This plate separates the bearings of a hydraulic motor from its gear set. Depths run rearward from its front face.

In front, a bearing cup (64 inside, 68 outside) ends flush with the face and must be clamped; its cage needs 65 mm clear. A retaining ring within that circle projects 7.05 mm, and the 40 mm shaft 11.5 mm. A seal ring, 32.5 × 37.5 × 3, must press on the shaft's end.

Behind, a star slides on the plate. Its edge comes within 16.5 mm of the axis, and oil at up to 300 bar reaches out to radius 36.75. This joint's seal belongs to the plate; the front joint's lies in the bearing housing, in a groove 76 to 81.2 mm across, and needs a plain face there. A drive with 28.4 mm heads passes through the middle at assembly.

Four 3/8 in bolts stand at 45° on a 93 mm circle. Bearing oil must reach a 3 mm drain drilling 35.5 mm below the axis. Neighbours: in front, the housing's face is 127 mm round; behind, the gear ring is a square 94 mm across, with sides bowed to a 125 mm radius and corners rounded to 13 mm. An alignment notch of 1 mm radius along the ring's left side (seen from the front), 20.5 mm above the axis, must run on into the plate. 3,000 a year.

The rear face has to resist a sliding star and the front has to make room for the shaft's end.

A 65 mm recess, 8 deep, clears cage and retaining ring and leaves the face beyond it to clamp the cup. A 44 mm well, 12 deep in all, takes the shaft with 0.5 mm to spare. A groove 2 mm deep in its floor holds the 3 mm seal, which is therefore squeezed 0.5 mm. At 19 mm thick, 5 mm of iron remains under that groove.

The centre hole is 29 mm, just enough for the drive's heads. A larger one would eat into the sealing land under the star, which is only 2 mm at its narrowest.

The rear O-ring groove, 76 to 81.2 mm, fits between the oil and the bolt holes. A short slot in front leads bearing oil to the drain.

The blank is sand cast, milled, ground on both faces, and nitrided to 52 HRC for the star. The rear face is then lapped flat, as the star has only 0.04 mm of end play in all.

The part in CadQuery (millimetres):

```python
"""Wear plate."""

from math import cos, radians, sin
import cadquery as cq

CAVITY_D = 65  # the least shoulder that clears the cage of a 32008 X
BARREL, BARREL_ARC, BARREL_CORNER = 94, 125, 13
WEAR_T = 19
TIE_PCD, TIE_HOLE = 93, 10
ORING_ID = 76
GROOVE_W = 2.6
GROOVE_DEPTH = 1.5
DRAIN_D, DRAIN_R = 3, 35.5  # case drain drilling
CENTRE_D = 29
RECESS_D, RECESS_DEPTH, WELL_D, WELL_DEPTH = CAVITY_D, 8, 44, 12  # wear plate
FACE_SEAL_D, FACE_SEAL_W, FACE_SEAL_DEPTH = 35, 3.6, 2
NOTCH_Y, NOTCH_R = 20.5, 1  # alignment notch along the gear ring
NICK_L = 3  # it runs on into this plate's rear edge


def polar(r, angle):
    return r * cos(radians(angle)), r * sin(radians(angle))


def circle_of(pcd, count, start):
    return [polar(pcd / 2, start + k * 360 / count) for k in range(count)]


TIES = circle_of(TIE_PCD, 4, 45)
DRAIN = (0, -DRAIN_R)


def band(inner_d, outer_d, z0, z1):
    return cq.Workplane("XY", origin=(0, 0, z0)).circle(outer_d / 2).circle(inner_d / 2).extrude(z1 - z0)


def barrel(thickness, corner=BARREL_CORNER):
    """The stack's outline, a square with bowed sides, from z = 0 down."""
    side = BARREL / 2
    offset = BARREL_ARC - side  # from the axis to the centre of each bow
    c = ((2 * BARREL_ARC**2 - offset**2) ** 0.5 - offset) / 2  # where two bows meet
    return (
        cq.Workplane("XY")
        .moveTo(c, c)
        .threePointArc((0, side), (-c, c))
        .threePointArc((-side, 0), (-c, -c))
        .threePointArc((0, -side), (c, -c))
        .threePointArc((side, 0), (c, c))
        .close()
        .extrude(-thickness)
        .edges("|Z")
        .fillet(corner)
    )


NOTCH = (BARREL_ARC - BARREL / 2 - (BARREL_ARC**2 - NOTCH_Y**2) ** 0.5, NOTCH_Y)


def stack_blank(thickness, notch_z, notch_l):
    """A section of the stack from z = 0 down, with its bolt holes, the drain drilling and the alignment notch."""
    notch = cq.Workplane("XY", origin=(*NOTCH, notch_z)).circle(NOTCH_R).extrude(notch_l, both=True)
    return (
        barrel(thickness)
        .pushPoints(TIES)
        .hole(TIE_HOLE)
        .pushPoints([DRAIN])
        .hole(DRAIN_D)
        .cut(notch)
    )


plate = stack_blank(WEAR_T, -WEAR_T, NICK_L)

# stepped bore
for diameter, depth in [(RECESS_D, RECESS_DEPTH), (WELL_D, WELL_DEPTH), (CENTRE_D, WEAR_T)]:
    plate = plate.cut(cq.Workplane("XY").circle(diameter / 2).extrude(-depth))

# seal grooves
plate = plate.cut(band(FACE_SEAL_D - FACE_SEAL_W, FACE_SEAL_D + FACE_SEAL_W, -WELL_DEPTH - FACE_SEAL_DEPTH, -WELL_DEPTH))
plate = plate.cut(band(ORING_ID, ORING_ID + 2 * GROOVE_W, -WEAR_T, GROOVE_DEPTH - WEAR_T))

# lets case oil into the drain drilling
drain_slot = (
    cq.Workplane("XY", origin=(0, -RECESS_D / 2, 0))
    .slot2D(2 * (DRAIN_R - RECESS_D / 2) + DRAIN_D + 1, DRAIN_D + 1, 90)
    .extrude(-DRAIN_D)
)

result = plate.cut(drain_slot)
```
